- The only way out for the liquid in a drone's 50-litre spray tank.
- Tank: HDPE with a 4 mm wall. The fitting goes on a flat face round a 25 mm hole and must never leak there.
- Pump manifold: drawn on by a loose nut, M52 x 2, with a flat gasket 39 x 49.5 x 2 mm between the faces. The nut's thread reaches 12.3 mm past the gasket's seat.
- The gasket's seat is 17 mm from the tank's face.
- Flow: 16 L/min, under less than 0.1 bar.
- The manifold and two pumps hang on it and shake in flight.
- Farm chemicals, 0 to 40 °C.
- 1,000 a year.

A fitting clamped through the wall would need a seal of its own. Made of the tank's HDPE, this one can be spin-welded on, and the joint is then the same plastic throughout. A plain round shape suits that weld.

For 1,000 a year I turn it from bar and save a mould. It is a ring with a 25 mm bore, the same as the hole, so no step holds back liquid once the bead that the weld squeezes into the bore is cut away. At 16 L/min the flow is only about 0.5 m/s.

The outside is threaded M52 x 2 over its whole length, of which 17 mm is left once the ring is welded on. The nut uses 12.3 mm of that, which leaves almost 5 mm free before the tank. The wall is 13.5 mm thick, so the flat end backs the gasket over its full width, and the weld has a broad foot against the shaking of the pumps.

A ring just 17 mm long would have nothing to spare for the weld, which melts away up to about 1 mm and would leave the gasket's seat that much too near the tank. So I turn it 18 mm long, with the extra 1 mm at the welded end, and the weld is stopped when the seat stands 17 mm from the tank's face.

The model, in CadQuery:

```python
"""Tank outlet, as turned. A threaded fitting, spin-welded to the tank, whose face is at z = 1. The gasket's seat is at z = 18."""

import cadquery as cq

OUTLET_L = 18
OUTLET_BORE = 25
UNION_THREAD = 52
WELD_STOCK = 1  # melts away in the weld


def ring(bore, d, z0, z1):
    return (
        cq.Workplane("XY")
        .workplane(offset=z0)
        .circle(d / 2)
        .circle(bore / 2)
        .extrude(z1 - z0)
    )


outlet = ring(OUTLET_BORE, UNION_THREAD, 1 - WELD_STOCK, OUTLET_L)

result = outlet
```
